Design the left half of an oil-filled gear case that hangs on a mower's lifting fork and drives the tool. The right half meets it on a flat joint on the middle plane and will follow your seam. Datum: the fork's flange face and the input axis; I give (back, up) in mm.

- Input bearing cartridge: 64 mm, 42 deep, with a 74 mm collar 4 thick, centred on the joint.
- Gear shafts at (85, 0), (103, 49.3) and (144.3, 17): bearings 47 × 14, from 46 mm out of the joint. The wheels on them reach radii of 39, 33 and 33, and 43 mm out.
- Tool shaft at (271.2, −248.9): bearing 62 × 14 from 19 mm out, then a 52 × 7 seal.
- Chain between the last two: radii 39 and 45, 14 mm out.
- Chain tensioner: a spring blade 28 wide, centred on the joint, and 195 from end to end. Both ends rest on the wall behind the chain, midway at (250, −94), and need a stop beyond each.
- Fork: 11 mm holes 50 out, 47 above and below the axis.
- Lift pad on top at 91 up: 9 mm holes 37 out, at 0 and 142 back.

A jam pulls the chain with 8.7 kN, shared by both halves, and the tool shaft takes 1.8 kN. Mechanics must open it without a press. 300 a year.

A deep shell with bosses at several heights suits sand-cast iron at 300 a year; milling it solid would waste most of the block. The joint face is also the mould's parting, so walls and bosses rise from it with 1.5 degrees of draft.

The head is 50 mm deep and the leg round the chain only 24, both with 6 mm outer walls. Over the second gear the top is machined flat at 91 mm, which leaves 4.7 mm there. Lobes carry the three gear bearings out to about 72 mm, and a rib ties them together. The seats are bored to 47.02 mm with 0.1 mm of end room, so the bearings slide out with their shafts.

Six lugs and one long screw by the input close the seam with M8. Two 5 mm dowels, reamed in this half, place the other one. The tool shaft's boss is 74 mm across, which leaves about 6 mm round the bearing. The seats of the cross shafts are bored from the joint face in one clamping, which keeps them parallel; the cartridge's seat is bored with both halves closed. Level and drain plugs are tapped from outside.

The model, in CadQuery:

```python
"""Case left: x runs back and y up from the fork's pivot on the input axis, z out from the joint face. The flange face is at x = 160."""

import math
import cadquery as cq

SIDES = (-1, 1)  # both ways from a middle
PITCH = {3: 0.5, 4: 0.7, 5: 0.8, 6: 1, 8: 1.25, 10: 1.5, 12: 1.75, 14: 2}  # ISO metric coarse
BEARINGS = {"NJ 204": (20, 29.7, 47, 14), 6007: (35, 44, 62, 14)}  # bore, inner ring, outside, width
SLIP = 0.02
DRAFT = 1.5
END_FLOAT = 0.1  # behind a standing outer ring that slides in its seat
FORK_U = 160
FORK_H = 120
FLANGE_SCREWS = (50, 47)  # across, up
MODULE = 2.5
PINION_TEETH = 18
GEAR_TEETH = 24
CHAIN_PITCH = 19.05
CHAIN_TEETH = (10, 12)
CHAIN_LINKS = 42
CHAIN_SLACK = 0.6
BLADE_R = 250
BLADE_LEG = 30
BLADE_BEND = 32
GEAR_CENTRES = MODULE * (PINION_TEETH + GEAR_TEETH) / 2
CHAIN_FREE = CHAIN_LINKS - sum(CHAIN_TEETH) / 2
CHAIN_CENTRES = round(CHAIN_PITCH / 4 * (CHAIN_FREE + math.sqrt(CHAIN_FREE ** 2 - 2 * ((CHAIN_TEETH[1] - CHAIN_TEETH[0]) / math.pi) ** 2)) - CHAIN_SLACK, 1)
STAGE_ANGLES, LEG_ANGLE = (70, -38), -64.5


def polar(start, length, angle):
    return (start[0] + length * math.cos(math.radians(angle)), start[1] + length * math.sin(math.radians(angle)))


FIRST = (245, 0)
SECOND = polar(FIRST, GEAR_CENTRES, STAGE_ANGLES[0])
THIRD = polar(SECOND, GEAR_CENTRES, STAGE_ANGLES[1])
TOOL = polar(THIRD, CHAIN_CENTRES, LEG_ANGLE)
HEAD_OUTLINE = [((200, -35), 10), (FIRST, 53), ((300, 14), 57), ((200, 58), 10)]
HEAD_ROOM = [((212, -24), 8), (FIRST, 44), (THIRD, 43), (SECOND, 37), ((212, 24), 8)]
LEG_OUTLINE, LEG_ROOM = [((270, -10), 22), (TOOL, 60), ((300, 14), 55)], [(TOOL, 53), (THIRD, 43)]
HEAD_HALF, LEG_HALF, CASE_WALL, LOBE_HALF, BOSS_HALF, BOSS_R, SEAT_Z = 50, 24, 6, 72, 42, 37, 46
SEATS, LOBE_RIM = [(FIRST, 30), (SECOND, 28), (THIRD, 28)], 4.5  # shaft, radius of its lobe; the rim round the raised face of each lobe
TOP_US, TOP_W, TOP_HALF = (140, 314), 91, 52
TIE_SCREW, LEVEL_PLUG, DRAIN_PLUG = (208, 52), (281, -15), polar(TOOL, 46, -100)
LUG_HALF, LUG_R = 10, 13
LUGS = [polar(polar(TOOL, -s, LEG_ANGLE), out, LEG_ANGLE + 90) for s, out in ((185, 71), (139, 72), (93, 73), (172, -75), (136, -75))] + [polar(TOOL, 78, 208)]
DOWELS = [(178, 77), polar(TOOL, 59.5, -30)]
DOWEL_D, DOWEL_DEPTH = 5, 10
CARTRIDGE_D = 64
COLLAR_D = 74
COLLAR_L = 4
CARTRIDGE_END = 206
TOP_SCREWS = [(u, 37) for u in (160, 302)]


def heading(a, b):
    return math.degrees(math.atan2(b[1] - a[1], b[0] - a[0]))


def tangents(circles):
    """For circles in anticlockwise order: the angle at which a taut band leaves each for the next."""
    return [heading(a, b) - math.degrees(math.acos((r - s) / math.dist(a, b))) for (a, r), (b, s) in zip(circles, circles[1:] + circles[:1])]


def band(circles):
    """Arcs and straights, in turn, of a taut band round the circles."""
    leave = tangents(circles)
    profile = cq.Workplane("XY").moveTo(*polar(*circles[0], leave[-1]))
    for k, (centre, r) in enumerate(circles):
        first = leave[k - 1]
        last = first + (leave[k] - first) % 360
        if k:
            profile = profile.lineTo(*polar(centre, r, first))
        profile = profile.threePointArc(polar(centre, r, (first + last) / 2), polar(centre, r, last))
    return profile.close()


def outline(points, r):
    """A polygon with its corners rounded."""
    return cq.Workplane("XY").placeSketch(cq.Sketch().polygon(points + points[:1]).vertices().fillet(r))


def rectangle(u0, u1, w0, w1, r):
    return outline([(u0, w0), (u1, w0), (u1, w1), (u0, w1)], r)


def disc(centre, r):
    return cq.Workplane("XY").moveTo(*centre).circle(r)


def rod(d, a, b):
    way = cq.Vector(*b) - cq.Vector(*a)
    return cq.Solid.makeCylinder(d / 2, way.Length, cq.Vector(*a), way)


def block(x0, x1, y0, y1, z0, z1):
    return cq.Workplane("XY").box(x1 - x0, y1 - y0, z1 - z0, centered=False).translate((x0, y0, z0))


def drilled(at, along, d, depth):
    """What a drill takes out, with its point."""
    at, along = cq.Vector(*at), cq.Vector(*along)
    point = cq.Solid.makeCone(d / 2, 0, 0.3 * d, at + along * depth, along)
    return cq.Workplane(obj=cq.Solid.makeCylinder(d / 2, depth, at, along)).union(point)


def tapped(at, along, size, depth):
    """A blind tapped hole; it is drilled three pitches deeper."""
    thread = cq.Solid.makeCylinder(size / 2, depth, cq.Vector(*at), cq.Vector(*along))
    return drilled(at, along, round(size - PITCH[size] + 0.01, 1), depth + 3 * PITCH[size]).union(cq.Workplane(obj=thread))


def drafted(profile, height, r=0, start=0):
    """A cast boss or hollow that rises from the joint face."""
    solid = profile.extrude(height - start, taper=DRAFT)
    if r:
        solid = solid.faces(">Z").edges().fillet(r)
    return solid.translate((0, 0, start))


REAR_WALL = tangents(LEG_ROOM)[0]
WALL_MIDDLE = polar(polar(THIRD, CHAIN_CENTRES / 2, LEG_ANGLE), sum(r for _, r in LEG_ROOM) / 2, REAR_WALL)
BLADE_CHORD = polar(polar((0, 0), BLADE_LEG, -BLADE_BEND / 2), BLADE_R, 90 - BLADE_BEND / 2)[0]  # half its length
NIB_R = 4
NIBS = [polar(WALL_MIDDLE, way * (BLADE_CHORD + NIB_R + 1), REAR_WALL + 90) for way in SIDES]


def case_room():
    leg = drafted(band(LEG_ROOM), LEG_HALF - CASE_WALL, 4)
    for nib in NIBS:
        leg = leg.cut(cq.Workplane(obj=cq.Solid.makeCone(NIB_R, NIB_R + 1, LEG_HALF, cq.Vector(*nib))))
    return [drafted(band(HEAD_ROOM), HEAD_HALF - CASE_WALL, 3), leg]


def case_outside():
    """One half of the tool case before it is cored, from the joint face up, with stock on its top and front."""
    along = lambda s, out: polar(polar(TOOL, -s, LEG_ANGLE), out, LEG_ANGLE + 90)
    part = (
        drafted(band(HEAD_OUTLINE), HEAD_HALF, 4)
        .union(drafted(rectangle(*TOP_US, FORK_H / 2 + 3, TOP_W + 3.5, 3), TOP_HALF))
        .union(drafted(rectangle(FORK_U + 4, 196, -40, 70, 3), 39, 2.5))  # the neck round the input bearings
        .union(drafted(rectangle(FORK_U - 4, FORK_U + 14, -FORK_H / 2 - 1, 72, 3), 74))
        .cut(cq.Workplane(obj=rod(120, (FORK_U - 10, 0, 120), (FORK_U + 20, 0, 120))))  # the flange's waist
        .union(drafted(band(LEG_OUTLINE), LEG_HALF, 7))
        .union(drafted(outline([along(20, -21), along(20, 21), along(262, 19), along(262, -23)], 3), LEG_HALF + 3, start=LEG_HALF - 4))
        .union(drafted(band([(TOOL, 66), (along(196, -1), 62)]), 8, 2.5))
        .union(drafted(disc(TOOL, BOSS_R), BOSS_HALF, 2, LEG_HALF - 4))
    )
    inward = 3 * [LEG_ANGLE - 90] + 2 * [LEG_ANGLE + 90] + [heading(LUGS[-1], TOOL)]
    for centre, angle in zip(LUGS, inward):
        part = part.union(drafted(band([(centre, LUG_R), (polar(centre, 16, angle), LUG_R + 3)]), LUG_HALF))
    for k, (centre, r) in enumerate(SEATS):
        part = part.union(drafted(disc(centre, r + 0.5), LOBE_HALF - 1 + k * 0.25, 1.5, HEAD_HALF - 5))
        part = part.union(drafted(disc(centre, r - LOBE_RIM), LOBE_HALF + 0.5, start=LOBE_HALF - 2))
    return (
        part.union(drafted(band([(FIRST, 14), (THIRD, 14), (SECOND, 14)]), LOBE_HALF - 1.5, start=HEAD_HALF - 5))
        .union(drafted(disc(TIE_SCREW, 15), LOBE_HALF - 1, 1.5))
        .union(drafted(disc(TIE_SCREW, 10), LOBE_HALF, start=LOBE_HALF - 2))
        .union(drafted(band([(LEVEL_PLUG, 14), (polar(LEVEL_PLUG, 24, 95), 14)]), LOBE_HALF + 1.5, start=HEAD_HALF - 5))
    )


def case_bores():
    """(centre, diameter, from, to) of what is bored from the joint face. The outer rings slide in, so that the case closes and opens without force."""
    (*_, outside, width), floor = BEARINGS["NJ 204"], 33 + END_FLOAT
    bores = [(TOOL, BEARINGS[6007][2] + SLIP, 0, floor), (TOOL, 52, floor, BOSS_HALF)]
    for centre, _ in SEATS:
        floor = SEAT_Z + width + END_FLOAT
        bores += [(centre, outside + SLIP, HEAD_HALF - CASE_WALL - 4, floor), (centre, outside - 8, floor, floor + 3)]
    return bores


def case_holes():
    """What the drills and taps take out."""
    up = (0, 0, 1)
    through = [
        rod(12, (*LEVEL_PLUG, LOBE_HALF + 1.5), (*LEVEL_PLUG, LOBE_HALF + 1.5 - 30)),
        rod(8, (*DRAIN_PLUG, LEG_HALF), (*DRAIN_PLUG, LEG_HALF - 9)),
    ]
    for way in SIDES:
        y, z = way * FLANGE_SCREWS[1], FLANGE_SCREWS[0]
        through.append(rod(10, (FORK_U, y, z), (FORK_U + 14, y, z)))
    through += [rod(8, (*centre, 0), (*centre, LUG_HALF)) for centre in LUGS]
    holes = [cq.Workplane(obj=solid) for solid in through]
    holes += [drilled((*centre, 0), up, DOWEL_D, DOWEL_DEPTH) for centre in DOWELS]
    holes += [tapped((u, TOP_W, z), (0, -1, 0), 8, 12) for u, z in TOP_SCREWS]
    return holes + [tapped((*TIE_SCREW, 0), up, 8, 22)]


part = case_outside()
for room in case_room():
    part = part.cut(room)
part = part.cut(block(100, 330, TOP_W, 120, -1, 80)).cut(block(100, FORK_U, -70, FORK_H / 2 + 2, -1, 80))
part = part.cut(cq.Workplane(obj=rod(CARTRIDGE_D, (FORK_U, 0, 0), (CARTRIDGE_END, 0, 0))))
part = part.cut(cq.Workplane(obj=rod(COLLAR_D, (FORK_U, 0, 0), (FORK_U + COLLAR_L, 0, 0))))
for centre, d, low, high in case_bores():
    part = part.cut(cq.Workplane(obj=rod(d, (*centre, low), (*centre, high))))
for hole in case_holes():
    part = part.cut(hole)

result = part
```
